- The lever turns a drive shaft's torque into push and pull on a rod that bends a powered knee.
- Datum: the shaft's axis and its end flange. The flange is 66 mm across, with a 38 mm pilot bore in the lever wanted and six M5 threads on a 50 mm circle.
- The rod's M8 joint is 90 mm from the axis. The rod's centre line runs 8.5 mm beyond the flange face, on the shaft's side.
- The thigh turns close by on the other side: its thrust washer, 42 mm across, begins 6.1 mm from the flange face. So nothing may stand proud there within 45 mm of the axis.
- Peak torque 92 N m, either way. The angle between lever and rod varies from 42° to 137°.
- Indoors. 600 a year.

At 42° the rod force is 92 / (0.09 × sin 42°) = 1,530 N. About 1,140 N of that runs along the lever, but off to one side of the plate, and this bending sets the thickness.

In 6 mm S235 the offset is 11.5 mm, so the moment is 13 N m. Across the eye 16.5 mm of width remains, giving 132 MPa. A 3 mm plate would see over 400 MPa, far above its yield.

The outline is a 33 mm radius hub drawn tangentially to a 12 mm radius tip, so it is widest where the in-plane moment is largest.

It is laser cut with a small bore. Then the 38 mm bore, the 8.2 mm eye and the six screw holes are finished in one set-up on the mill, which keeps the eye's distance true. In the same set-up, before countersinking, the hub is skimmed on the thigh's side to 6 mm thick at most, because rolled plate can be a few tenths over and the thrust washer leaves only 0.1 mm. The screw holes are countersunk on the thigh's side, so the heads lie flush. Zinc plating follows.

The model, in CadQuery:

```python
"""Knee lever. z = 0 is the thigh's side; the shaft's flange bears on the other face, at z = 6."""

import math
import cadquery as cq

LEVER = 90
LEVER_T = 6
LEVER_HUB_R = 33
LEVER_TIP_R = 12
KNEE_PILOT_D = 38
KNEE_SCREW_R = 25


def polar(r, degrees):
    return r * math.cos(math.radians(degrees)), r * math.sin(math.radians(degrees))


def lever_outline():
    """The outline that a string round the hub and the tip encloses."""
    normal = math.degrees(math.acos((LEVER_HUB_R - LEVER_TIP_R) / LEVER))
    hub_x, hub_y = polar(LEVER_HUB_R, normal)
    tip_x, tip_y = polar(LEVER_TIP_R, normal)
    return (
        cq.Workplane("XY")
        .moveTo(hub_x, hub_y)
        .threePointArc((-LEVER_HUB_R, 0), (hub_x, -hub_y))
        .lineTo(LEVER + tip_x, -tip_y)
        .threePointArc((LEVER + LEVER_TIP_R, 0), (LEVER + tip_x, tip_y))
        .close()
    )


thick = LEVER_T

part = lever_outline().extrude(thick)

# pilot bore and eye
part = part.faces(">Z").workplane(origin=(0, 0, 0)).hole(KNEE_PILOT_D)
part = part.faces(">Z").workplane(origin=(0, 0, 0)).pushPoints([(LEVER, 0)]).hole(8.2)

# knee screws, sunk into the thigh's side
part = (
    part.faces("<Z")
    .workplane(origin=(0, 0, 0))
    .polarArray(KNEE_SCREW_R, 30, 360, 6)
    .cskHole(5.5, 11.2, 90)
)

result = part
```
